This is one straight side wall of the lower half of a rigid instrument case. It joins two corner blocks, holds the edge of the floor and anchors the strap that stops the lid. Sizes are from the front end of its upper outer edge.

- Outer face: 430 mm long and 77 mm high, flat, to be covered with glued sheet.
- Corner blocks: each offers a ledge 15 mm long, 5 mm behind the outer face, ending in a 5 mm hollow radius.
- Floor: a 3 mm panel, flush with the wall's lower edge; its own edge lies 4.2 mm inside the outer face.
- Lid strap: held by a 3 mm rivet 303 mm along and 13 mm down, pulling with about 30 N.
- To keep the room inside, the wall may be at most 10 mm thick.
- Indoor use and short walks in light rain.
- 1,000 a year.

The wall needs a flat outer face, glued joints on three edges and one strong hole, which suits plywood cut on a router. I take 9 mm, inside the 10 mm limit. Each end is thinned from the inside to a 5 mm tongue, 15 mm long, which lies on the block's ledge with the outer faces flush. The tongue's inner corner is rounded to R5 to fill the hollow that the cutter leaves in the block.

The floor sits in a rebate 3 mm high and 5 mm deep along the lower edge. That leaves a 4 mm lip outside and 0.2 mm of play beside the panel, and the lip hides the panel's edge. Laps, rebate and hole are all cut from the inner face, so the board is not turned over.

The strap's hole is 3.1 mm. At 30 N the rivet presses on the wood with 30 / (3 x 9) = 1.1 MPa, so the wall needs no insert.

The part in FreeCAD (millimetres):

```python
"""Base end wall: x runs from its front end, y up, z outward.
The origin lies 1 mm above the wall's upper edge and 1 mm outside its outer face, on the surface of the covering sheet."""

from math import sqrt
import FreeCAD as App
import Part
from FreeCAD import Vector

DEPTH = 470
CORNER_R = 20
SPLIT = 89  # floor to where the rims meet
SKIN = 1
WALL, PANEL, CUSHION = 9, 3, 10
LIP = 4
LAP, LAP_T = 15, 5  # half-lap of the walls on the corner blocks, its end rounded to their cutter
INSIDE = SKIN + WALL
RIVET_HOLE = 3.1
LEAF_T = 1.5
LEAF_BORE = 3.1
HINGE_Z = LEAF_T + LEAF_BORE / 2
STAY_Y = 14
STAY_FROM_HINGE = 150
STAY_X = DEPTH + HINGE_Z - STAY_FROM_HINGE - CORNER_R  # on the end wall, the only one that stands square to the hinges


def wood(depth):
    """From the rims to the outside of the panel."""
    return depth - SKIN - CUSHION


length = DEPTH - 2 * CORNER_R
lap_z = -SKIN - LAP_T
arc_mid = LAP_T * (1 - sqrt(0.5))

front_top = Vector(0, -SKIN, -SKIN)
back_top = Vector(length, -SKIN, -SKIN)
inner = [
    Vector(LAP_T, -SKIN, lap_z),
    Vector(LAP, -SKIN, lap_z),
    Vector(LAP, -SKIN, -INSIDE),
    Vector(length - LAP, -SKIN, -INSIDE),
    Vector(length - LAP, -SKIN, lap_z),
    Vector(length - LAP_T, -SKIN, lap_z),
]
front_arc = Part.Arc(front_top, Vector(arc_mid, -SKIN, lap_z + arc_mid), inner[0])
back_arc = Part.Arc(inner[-1], Vector(length - arc_mid, -SKIN, lap_z + arc_mid), back_top)
profile = Part.Wire(
    [front_arc.toShape()]
    + Part.makePolygon(inner).Edges
    + [back_arc.toShape(), Part.LineSegment(back_top, front_top).toShape()]
)
board = Part.Face(profile).extrude(Vector(0, -(wood(SPLIT) - SKIN), 0))

panel_rebate = Part.makeBox(
    length, 2 * PANEL, WALL - LIP, Vector(0, -wood(SPLIT) - PANEL, -INSIDE)
)
stay_rivet = Part.makeCylinder(
    RIVET_HOLE / 2, INSIDE, Vector(STAY_X, -STAY_Y, -INSIDE)
)

result = board.cut(panel_rebate).cut(stay_rivet)
Part.show(result)
```
